This crosswise wall parts the drive compartment from the battery bay of a driverless pallet stacker. Sizes in mm: x from the centre line, z from the floor.
- Side plates: 788 apart up to z 443, closing evenly to 766 at z 780. Keep 45 clear of the floor.
- Battery lid: lies on top at z 829; its skirts are 736 apart inside, bent to radius 14, with an M5 screw each side at z 805.
- Electronics plate, in front: M8 screws at x -333 and 92, z 422 and 748.
- Hydraulic pack, in front: 30 passage at x 258, z 530; M10 screws from behind, 42 to either side.
- Battery plug, behind: M5 screws at x 30, z 622 and 758.
- Cables: 30 grommets at x -110, -60, 125 and 175, z 788.
- The drive head presses up with 5.2 kN, 190 in front.
- 150 a year.

The wall passes the drive head's moment, 5.2 kN x 0.19 m = 1.0 kN m, to the side plates, and is also the mounting board for both compartments. One laser-cut plate of S355 does both, and needs no brackets.

The threads settle its thickness of 10 mm. The M8 screws get 8 mm of thread straight in the plate. The lid's M5 screws enter its edge at mid-thickness, 8 mm deep, with 2.5 mm of steel on either side.

The outline follows the side plates' inner faces, so that it can be welded along them. At z 780 it steps in to 736 mm for the lid's skirts. The top corners are cut off by about 16 x 14 mm to clear the lid's bend. The pack's screws pass through 11 mm holes. Low in the middle is an opening of 300 x 140 mm with 40 mm corners.

The model, in CadQuery:

```python
"""Front bulkhead."""

import math
import cadquery as cq


def cos(degrees):
    return math.cos(math.radians(degrees))


def tan(degrees):
    return math.tan(math.radians(degrees))


SIDES = (-1, 1)  # left, right
PITCH = {3: 0.5, 4: 0.7, 5: 0.8, 6: 1, 8: 1.25, 10: 1.5, 12: 1.75, 16: 2}
CLEAR = {3: 3.4, 4: 4.5, 5: 5.5, 6: 6.6, 8: 9, 10: 11, 12: 13.5, 16: 17.5}
BODY_HALF, SIDE_T, CLEARANCE = 400, 6, 45
INSIDE = BODY_HALF - SIDE_T
KNEE = 345
KNEE_SLANT = 20
SIDE_LEAN = 2
SIDE_OUTLINE = [(30, CLEARANCE), (30, 722), (-465, 832), (-518, 570), (-550, 310), (-550, CLEARANCE)]
FRONT_WALL_Y, FRONT_WALL_T, FRONT_EAR_TOP = -280, 10, 815
REAR_WALL_HALF = 352
BAY_Y = FRONT_WALL_Y + FRONT_WALL_T
GROMMET_HOLE = 30
WALL_GROMMETS = [(x, 788) for x in (-110, 125, -60, 175)]  # trunk, battery, encoders, charging
LID_HALF = 370
LID_T = 2
LID_SLOPE = 11
LID_Y = -291
LID_Z = 835
LID_SCREW_Z = 805
FRONT_WALL_TOP = LID_Z - LID_T / cos(LID_SLOPE) - (BAY_Y - LID_Y) * tan(LID_SLOPE)  # the lid lies on it
HEAT_SCREWS = [(x, z) for x in (-333, 92) for z in (422, 748)]
BATTERY_PLUG = (30, 690, 56, 150, 26)
PACK_X = 258
PACK_Z = 530
PACK_SCREWS = 84


def tapped(plane, d, depth):
    """A blind thread, with its core hole three pitches deeper."""
    pitch = PITCH[d]
    thread = cq.Workplane(plane).circle(d / 2).extrude(-depth)
    core = cq.Workplane(plane).circle(round(d - pitch, 1) / 2).extrude(-depth - 3 * pitch)
    return thread.union(core)


def both_halves(corners):
    """The right half of an outline, and its mirror image."""
    return [*corners, *((-x, z) for x, z in reversed(corners))]


def knee_at(y):
    """The height of the side plates' knee."""
    return KNEE + (y - SIDE_OUTLINE[-1][0]) * tan(KNEE_SLANT)


def inside_at(y, z):
    """Half the width between the side plates."""
    return INSIDE - max(z - knee_at(y), 0) * cos(KNEE_SLANT) * tan(SIDE_LEAN)


def ears(unit):
    """The two fixing holes (x, z) of an electrical unit."""
    x, z, wide, high, deep = unit
    return [(x, z + side * (high / 2 - 7)) for side in SIDES]


def make_front_bulkhead():
    shoulder, ear_x = 780, LID_HALF - LID_T
    corners = both_halves([
        (INSIDE, CLEARANCE),
        (INSIDE, knee_at(FRONT_WALL_Y)),
        (inside_at(FRONT_WALL_Y, shoulder), shoulder),
        (ear_x, shoulder),
        (ear_x, FRONT_EAR_TOP),
        (REAR_WALL_HALF, FRONT_WALL_TOP),
    ])
    window = (
        cq.Workplane("XZ")
        .center(0, 195)
        .rect(300, 140)
        .extrude(-FRONT_WALL_T)
        .edges("|Y")
        .fillet(40)
    )
    wall = (
        cq.Workplane("XZ")
        .polyline(corners)
        .close()
        .extrude(-FRONT_WALL_T)
        .cut(window)
        .pushPoints([*WALL_GROMMETS, (PACK_X, PACK_Z)])
        .hole(GROMMET_HOLE)
        .pushPoints([(PACK_X + side * PACK_SCREWS / 2, PACK_Z) for side in SIDES])
        .hole(CLEAR[10])
        .pushPoints(HEAT_SCREWS)
        .hole(8)  # M8
        .pushPoints(ears(BATTERY_PLUG))
        .hole(5)  # M5
    )
    for side in SIDES:
        plane = cq.Plane(
            origin=(side * ear_x, FRONT_WALL_T / 2, LID_SCREW_Z), xDir=(0, 1, 0), normal=(side, 0, 0)
        )
        wall = wall.cut(tapped(plane, 5, 10))
    return wall


result = make_front_bulkhead()
```
